Design the housing for a drone's satellite receiver and compass, on top of a thin mast in the open air. We need 40 a year.

Datum: the mast's upper end, on its axis, z up.

- Mast: tube, 8 mm outside, ending at z = 0; it is not to be drilled.
- Receiver: 22 mm in x, 36 mm in y, 8 mm high, stuck down on the mast's axis. A 9 mm collar on it rises 19 mm above its underside and carries the antenna's thread.
- A flat lid, removable for service, closes the top level with the collar's end. The antenna stands above it.
- A 3 mm lead leaves the receiver on its −x side and runs down outside the mast.
- Nothing magnetic near the compass, and nothing that screens radio.
- Rain must not run in along the lead.
- The head weighs about 55 g in all; landings reach 2 g.

A compass and a radio receiver call for plastic, and 40 a year call for no tooling. I print the box in PA12 powder, which also forms the mast socket without supports.

The floor is 2 mm thick from z = 0. With the 19 mm collar standing on it, the rim comes to z = 21. Outside, the box is 40 x 46 mm with 2 mm walls. That leaves 7 mm on each side of the receiver in x, where the lead can bend.

Two lid screws are enough for so light a lid. Their 6.5 mm posts stand in opposite corners, 1.25 mm clear of the receiver in x, with 2.3 mm pilot holes.

Under the floor a tapered boss, 10 mm long, takes the mast in an 8.3 mm bore, which leaves 0.15 mm all round for adhesive. The lead leaves through a 5 mm hole in the floor, so water drips off it instead of running in.

The part in build123d (millimetres):

```python
"""Receiver box."""

from build123d import *

PRINT_PLAY = 0.3
WALL = 2
MAST_D = 8
GNSS_BOX = (40, 46, 21)
GNSS_BOSS = (13, 10)
GNSS_SCREWS = [(-15.5, 18.5), (15.5, -18.5)]
GNSS_WIRE = (-14.5, 10)
LOW = (Align.CENTER, Align.CENTER, Align.MIN)
HIGH = (Align.CENTER, Align.CENTER, Align.MAX)

length, width, height = GNSS_BOX
with BuildPart() as box:
    Box(*GNSS_BOX, align=LOW)
    fillet(box.edges().filter_by(Axis.Z), 2)
    Cone(GNSS_BOSS[0] / 2 - 1, GNSS_BOSS[0] / 2 + 1, GNSS_BOSS[1], align=HIGH)
    with BuildSketch(Plane.XY.offset(height)):
        Rectangle(length - 2 * WALL, width - 2 * WALL)
        with Locations(*GNSS_SCREWS):
            Rectangle(6.5, 6.5, mode=Mode.SUBTRACT)
    extrude(amount=WALL - height, mode=Mode.SUBTRACT)
    Cylinder((MAST_D + PRINT_PLAY) / 2, GNSS_BOSS[1], align=HIGH, mode=Mode.SUBTRACT)
    with Locations(*[(x, y, height) for x, y in GNSS_SCREWS]):
        Hole(1.15, 10)
    with Locations(GNSS_WIRE):
        Cylinder(2.5, 2 * WALL, mode=Mode.SUBTRACT)
    with Locations((0, -width / 2, height / 2)):  # round recess in the near face
        Cylinder(3.5, WALL, rotation=(90, 0, 0), mode=Mode.SUBTRACT)

result = box.part
```
